A motor core in a robot joint needs one of these on each end, to lift the wire off the steel edges and hold the end turns. Heights are from the core's coated end face. The core has 24 teeth, 3.2 mm wide with their coating, and is 61.2 mm across. The coils lie between 25.85 and 29.55 mm radius and build up 1.65 mm. Magnets turn at 31 mm radius. At one end the core sits on a boss about 49.1 mm across, and at the other the rotor's web passes 3.5 mm away. The wire is wound in place under tension and runs hot, and the plastic must be UL 94 V-0. 40,000 a year.

One shape serves both ends, because it is symmetrical and simply turns over; that halves the tooling. It is moulded in PBT with 30 % glass, V-0 grade, stiff enough for the wire's pull. One side is flat and forms the parting. Everything rises from it with 0.5° of draft.

Each tooth gets an arm 3.2 mm wide and 0.9 mm thick, the same width as the coated tooth, so the wire passes from one to the other without a step. The arm's two upper long edges are rounded to 0.4 mm, because the 0.56 mm wire pulled over square ones can crack or cut its enamel. Enamelled wire bears winding round its own diameter, which is a radius of 0.28 mm, so 0.4 mm spares it. A 24-sided wall inside and a horn at each tooth's tip, 1 mm thick and 4.4 mm wide, keep the turns in place.

Wall and horns are 2.3 mm high. The coil stands slightly higher, at 0.9 + 1.65 = 2.55 mm, which leaves 0.95 mm to the rotor's web. The 49.7 mm bore clears the boss. The horns' corners reach 30.7 mm radius and stay 0.3 mm inside the magnets.

The part in build123d (millimetres):

```python
"""Stator insulator. Lies on one end of the coated stack; its inner wall and the horns keep the end turns in place."""

from build123d import *

SLOTS = 24
BOND = 0.05  # play of a bonded seat
TOOTH_W = 2.8
COAT_T = 0.2  # epoxy on the slots' walls and the stack's ends
INSULATOR_T = 0.9
INSULATOR_H = 2.3
INSULATOR_DRAFT = 0.5
INSULATOR_R = 0.4  # of the arms' upper long edges, which spares the wire's enamel
HORN_T, HORN_W = 1, 4.4
INSULATOR_BORE = 49.7
COIL_X = (25.85, 29.55)

inner, outer = COIL_X[0] - BOND, COIL_X[1] + BOND
with BuildPart() as arm:  # its ends lie inside the wall and the horn
    with BuildSketch(Plane.YZ.offset(inner - INSULATOR_T / 2)) as section:
        Trapezoid(TOOTH_W + 2 * COAT_T, INSULATOR_T, 90 - INSULATOR_DRAFT, align=(Align.CENTER, Align.MIN))
        fillet(section.vertices().group_by(Axis.Y)[-1], INSULATOR_R)
    extrude(amount=outer - inner + INSULATOR_T)
with BuildPart() as insulator:
    with BuildSketch():
        RegularPolygon(inner, SLOTS, major_radius=False, rotation=180 / SLOTS)
        Circle(INSULATOR_BORE / 2, mode=Mode.SUBTRACT)
        with PolarLocations(outer + HORN_T / 2, SLOTS):
            Rectangle(HORN_T, HORN_W)
    extrude(amount=INSULATOR_H, taper=INSULATOR_DRAFT)
    with PolarLocations(0, SLOTS):
        add(arm.part)

result = insulator.part
```
